This gear takes the crank's motion to one lifting arm of a window regulator and, through a second gear, to the other. Datum: pivot axis, and the gear's front face at the pivot; +z toward the crank.

- Drive pinion: axis 120.4 mm away at 5.5°; 7 teeth, module 2.25, shift +0.5; from z = 0.65 to 5.35.
- Second gear: axis 60 mm away at 169.5°; module 2.75, 22 teeth to the circle, shift -0.1; from z = 0 to -3.04.
- Pivot: 8 mm square with 1 mm corners, a flat at 111°.
- Arm: front face at z = -3.04, pointing to 52°, with a 6 mm rivet 45 mm out whose head must be flush in front.
- The plate bears on the front face out to 22 mm.

From this position it turns 131.5° clockwise and 3.5° back, and must stop the pinion at both ends. Forced, the pinion delivers 127 N m, half of it for the second gear. Make 20,000 a year and keep it light.

Two meshes at different levels decide the form. One blank of 3.04 mm C45 carries both toothed arcs, and a 4.5 mm step between radii 57.5 and 67.5 mm lifts the outer rim into the pinion. The rim then lies about 0.8 mm inside each face of the pinion.

The pinion's centre distance gives 99 teeth to the circle. Only 38 gaps are cut, enough for 135°, and uncut metal at each end stops the pinion. The small arc has 13 teeth.

Blanking suits this volume. The large teeth are about 3.3 mm thick at the pitch line, more than the strip, so the punch can cut them. Teeth, windows and square are cut after the step is pressed, so they run true. The forced tooth load is 127/0.111 = 1,140 N, and 2,100 N on the small arc, so the gear is hardened to 33 HRC and zinc-plated.

Three rounded windows save mass. The rivet hole is countersunk to keep its head below the plate.

CAD program (CadQuery, mm):

```python
"""Main sector."""

from math import acos, cos, degrees, hypot, pi, radians, sin, sqrt, tan
import cadquery as cq


def polar(radius, angle, centre=(0, 0)):
    return centre[0] + radius * cos(radians(angle)), centre[1] + radius * sin(radians(angle))


STRIP = 3.04
STRIP_R = 6  # inside radius of what is pressed in strip
SLIP = 0.2
PRESSURE, MODULE, SECTOR_Z = 20, 2.25, 99
SECTOR_THINNED = 0.2
SYNC_THINNED = 0.1
SECTOR_R, FIRST_GAP, GAPS = MODULE * (SECTOR_Z / 2 + 1), 136.5, 38
SECTOR_ENDS, SPUR_ROOT = (-3, 138.7), (110, 139.5)
SPUR_R, SPUR_ENDS = 112.5, (140.1, 142)  # the lower stop: blunt, so that a pinion tooth lands on it squarely
SYNC_MODULE = 2.75
SYNC_Z = 22
SYNC_SHIFT = -0.1
SYNC_FIRST = 149
SYNC_TEETH = 13
SYNC_PITCH, SYNC_R, SYNC_ROOT = 360 / SYNC_Z, *(SYNC_MODULE * (SYNC_Z / 2 + SYNC_SHIFT + k) for k in (1, -1.25))
STEP_R = (57.5, 67.5)
STEP_H = 4.5
STEP_CREASE = 1
WINDOWS, WINDOW_APEX, WINDOW_R, WINDOW_FLARE, WINDOW_CORNERS = (29.5, 64.5, 99.5), 65, 99, 44, (12.5, 8)
UPPER_EDGE = [(-72.5, 57, 12), (-57, 71.5, 11), (-20, 58, 55), (-3.5, 26, 12)]  # x, y, radius
LOWER_EDGE = [(23.5, 13.5, 8), (63, 21.5, 70), (101.5, -5, 15)]
TILT = 10.5
RAISED = 62.5
MAIN_ARM = RAISED - TILT
ARM_RIVET_X = 45
TAIL_D = 6
SUNK_D = 9.5
SLOT_ANGLE = 111
PIVOT_SQUARE = 8
SQUARE_R = 1


def rounded(sketch, corners):
    """The sketch with its corners (x, y, radius) rounded."""
    for x, y, radius in corners:
        if radius:
            sketch = sketch.reset().vertices(cq.selectors.NearestToPointSelector((x, y, 0))).fillet(radius)
    return sketch.reset()


def prism(sketch):
    """The sketch as a block, 10 to either side of z = 0."""
    return cq.Workplane("XY", origin=(0, 0, -10)).placeSketch(sketch).extrude(20)


def wall(points, thickness, inner, first):
    """The section of a sheet: one face follows the points, the metal lies to their right. The first bend has a radius of its own."""
    points = [cq.Vector(*p) for p in points]
    ways = [(b - a).normalized() for a, b in zip(points, points[1:])]
    sides = [cq.Vector(w.y, -w.x) for w in ways]
    back = [p + (a + b) * (thickness / (1 + a.dot(b))) for p, a, b in zip(points, sides[:1] + sides, sides + sides[-1:])]
    left = [a.cross(b).z > 0 for a, b in zip(ways, ways[1:])]
    radii = [first] + [inner] * len(left)
    near, far = ([0, *(r + thickness * (turn != side) for r, turn in zip(radii, left)), 0] for side in (True, False))
    outline = points + back[::-1]
    corners = [(p.x, p.y, r) for p, r in zip(outline, near + far[::-1])]
    return rounded(cq.Sketch().polygon([(p.x, p.y) for p in outline + outline[:1]]), corners)


def tooth_gap(module, teeth, thinned, shift=0):
    """The gap between two involute teeth, on +x."""
    pitch, angle = module * teeth / 2, radians(PRESSURE)
    base, root, tip = pitch * cos(angle), pitch + (shift - 1.25) * module, pitch + (shift + 1.1) * module
    half = (pi / 2 - 2 * shift * tan(angle) + thinned / module) / teeth - tan(angle) + angle
    corner = 0.25 * module

    # the flank meets the rounded corner at the roll angle roll, or below the base circle on a radial line
    roll = 0
    if root < base:
        foot = root * cos(half)
    else:
        roll = tan(acos(base / root))
        foot = root * cos(half + roll - acos(base / root))
        for _ in range(10):
            lean = half + roll
            miss = foot + corner - base * (cos(lean) + roll * sin(lean)) - corner * sin(lean)
            roll += miss / ((base * roll + corner) * cos(lean))
    lean = half + roll

    low = base * hypot(1, roll)
    radii = [low + (tip - low) * (k / 6) ** 2 for k in range(7)]
    flank = [polar(r, degrees(half + tan(acos(base / r)) - acos(base / r))) for r in radii]
    start = flank[0]
    if root < base:
        start = polar((foot + corner * (1 - sin(half))) / cos(half), degrees(half))
    centre = start[0] + corner * sin(lean), start[1] - corner * cos(lean)
    middle = polar(corner, 135 + degrees(lean) / 2, centre)
    opposite = [(x, -y) for x, y in reversed(flank)]

    gap = cq.Workplane("XY", origin=(0, 0, -10)).moveTo(foot, centre[1]).threePointArc(middle, start)
    if root < base:
        gap = gap.lineTo(*flank[0])
    gap = (
        gap.spline(flank[1:], includeCurrent=True)
        .threePointArc((tip + 1, 0), opposite[0])
        .spline(opposite[1:], includeCurrent=True)
    )
    if root < base:
        gap = gap.lineTo(start[0], -start[1])
    return gap.threePointArc((middle[0], -middle[1]), (foot, -centre[1])).close().extrude(20)


def cut_gaps(blank, gap, first, step, count):
    """The blank with a row of tooth gaps cut about z."""
    tool = gap.val()
    gaps = cq.Workplane("XY").polarArray(0, first, step, count, fill=False).eachpoint(lambda loc: tool.moved(loc))
    return blank.cut(gaps)


def small_gear(first, teeth):
    """A synchronising arc: its teeth run counterclockwise from the gap at the angle first."""
    start, middle, end = (polar(SYNC_R, first + k * teeth * SYNC_PITCH) for k in (0, 0.5, 1))
    blank = prism(cq.Sketch().arc(start, middle, end).segment(end, (0.0, 0.0)).close().assemble())
    gap = tooth_gap(SYNC_MODULE, SYNC_Z, SYNC_THINNED, SYNC_SHIFT)
    return cut_gaps(blank, gap, first, SYNC_PITCH, teeth + 1)


def sector_blank():
    start, end = (polar(SECTOR_R, a) for a in SECTOR_ENDS)
    hub = [polar(SYNC_ROOT, SYNC_FIRST + k * SYNC_PITCH) for k in (0, SYNC_TEETH)]
    spur = [polar(SPUR_R, a) for a in SPUR_ENDS]
    corners = [
        (*polar(*SPUR_ROOT), 0.5), (*spur[0], 0.5), (*spur[1], 0),
        *UPPER_EDGE,
        (*hub[0], 0), (0, 0, 0), (*hub[1], 0),
        *LOWER_EDGE,
    ]
    points = [cq.Vector(*p[:2]) for p in (end, *corners, start)]
    outline = cq.Workplane("XY", origin=(0, 0, -10)).moveTo(*start).threePointArc((0, SECTOR_R), end)
    for before, point, after, (_, _, radius) in zip(points, points[1:], points[2:], corners):
        if not radius:
            outline = outline.lineTo(point.x, point.y)
            continue
        back, ahead = (before - point).normalized(), (after - point).normalized()
        half = back.getAngle(ahead) / 2
        first, last = (point + way * (radius / tan(half)) for way in (back, ahead))
        middle = point + (back + ahead).normalized() * (radius / sin(half) - radius)
        outline = outline.lineTo(first.x, first.y).threePointArc((middle.x, middle.y), (last.x, last.y))
    return outline.close().extrude(20)


def window():
    flare = radians(WINDOW_FLARE)
    side = sqrt(WINDOW_R**2 - (WINDOW_APEX * sin(flare)) ** 2) - WINDOW_APEX * cos(flare)
    apex = (WINDOW_APEX, 0)
    lower, upper = (polar(side, a, apex) for a in (-WINDOW_FLARE, WINDOW_FLARE))
    hole = cq.Sketch().segment(apex, lower).arc(lower, (WINDOW_R, 0), upper).close().assemble()
    return prism(rounded(hole, [(*apex, WINDOW_CORNERS[0]), (*lower, WINDOW_CORNERS[1]), (*upper, WINDOW_CORNERS[1])]))


def sector_dish():
    section = wall([(0, 0), (STEP_R[0], 0), (STEP_R[1], STEP_H), (SECTOR_R + 15, STEP_H)], STRIP, STRIP_R, STEP_CREASE)
    return cq.Workplane("XZ").placeSketch(section).revolve(360, (0, 0, 0), (0, 1, 0))


sector = sector_blank().union(small_gear(SYNC_FIRST, SYNC_TEETH))
# the uncut end stops the pinion with the glass up
sector = cut_gaps(sector, tooth_gap(MODULE, SECTOR_Z, SECTOR_THINNED), FIRST_GAP, -360 / SECTOR_Z, GAPS)
for angle in WINDOWS:
    sector = sector.cut(window().rotate((0, 0, 0), (0, 0, 1), angle))

pivot_hole = (
    cq.Workplane("XY", origin=(0, 0, -10))
    .rect(PIVOT_SQUARE + SLIP, PIVOT_SQUARE + SLIP)
    .extrude(20)
    .edges("|Z")
    .fillet(SQUARE_R)
    .rotate((0, 0, 0), (0, 0, 1), SLOT_ANGLE)
)

result = (
    sector.cut(pivot_hole)
    .intersect(sector_dish())
    .copyWorkplane(cq.Workplane("XY"))
    .pushPoints([polar(ARM_RIVET_X, MAIN_ARM)])
    .cskHole(TAIL_D + SLIP, SUNK_D, 90)
)
```
